- Job: carry the front foot of a robot out ahead of its welded steel pedestal.
- Datum: outer face of the pedestal's front beam, at mid-length and level with its top. The beam is 80 mm high and 100 mm deep, with 8 mm corner radii.
- On top lies a steel plate, 100 mm square and 8 mm thick, centred 37 mm out from the datum face, its underside level with the beam's top. The robot's foot stands on it on an 80 mm round pad.
- Load: 8 kN up or down at the pad's centre, reversing as the arm swings.
- Indoors, with oil mist and puddles on the floor.
- 400 a year.

The foot stands only 37 mm from the beam, so bending is small: 8 kN × 37 mm = 296 Nm. A short piece of rectangular tube, 100 × 80 mm with 5 mm wall, has a section modulus of about 41 cm³ and sees 7 MPa. The section follows the neighbours. At 80 mm high it matches the beam, and at 100 mm wide its side walls stand under the plate's edges and outside the pad.

Mild steel S235 welds to beam and plate without preheating. The piece is sawn square at 90 mm. The plate ends 87 mm out, so 3 mm of tube stands proud and gives the front weld a ledge. Along the sides the tube's rounded corners leave a groove for the weld. There are no holes or further cuts.

CAD program (FreeCAD, mm):

```python
"""Outrigger. z leads out from the beam's face and y runs along the height; the origin is the middle of the end at the beam, 40 mm below the datum."""

import FreeCAD as App
import Part
from FreeCAD import Vector

TUBE = 100
TUBE_WALL = 5
TUBE_R = 8
CROSS_BEAM_H = 80
OUTRIGGER_L = 90


def oblong(length, width, radius, height):
    box = Part.makeBox(length, width, height, Vector(-length / 2, -width / 2, 0))
    corners = [e for e in box.Edges if e.BoundBox.ZLength > height / 2]
    return box.makeFillet(radius, corners)


width = TUBE
height = CROSS_BEAM_H
length = OUTRIGGER_L

tube = oblong(width, height, TUBE_R, length)
tube = tube.cut(oblong(width - 2 * TUBE_WALL, height - 2 * TUBE_WALL, TUBE_R - TUBE_WALL, length))

result = tube
Part.show(result)
```
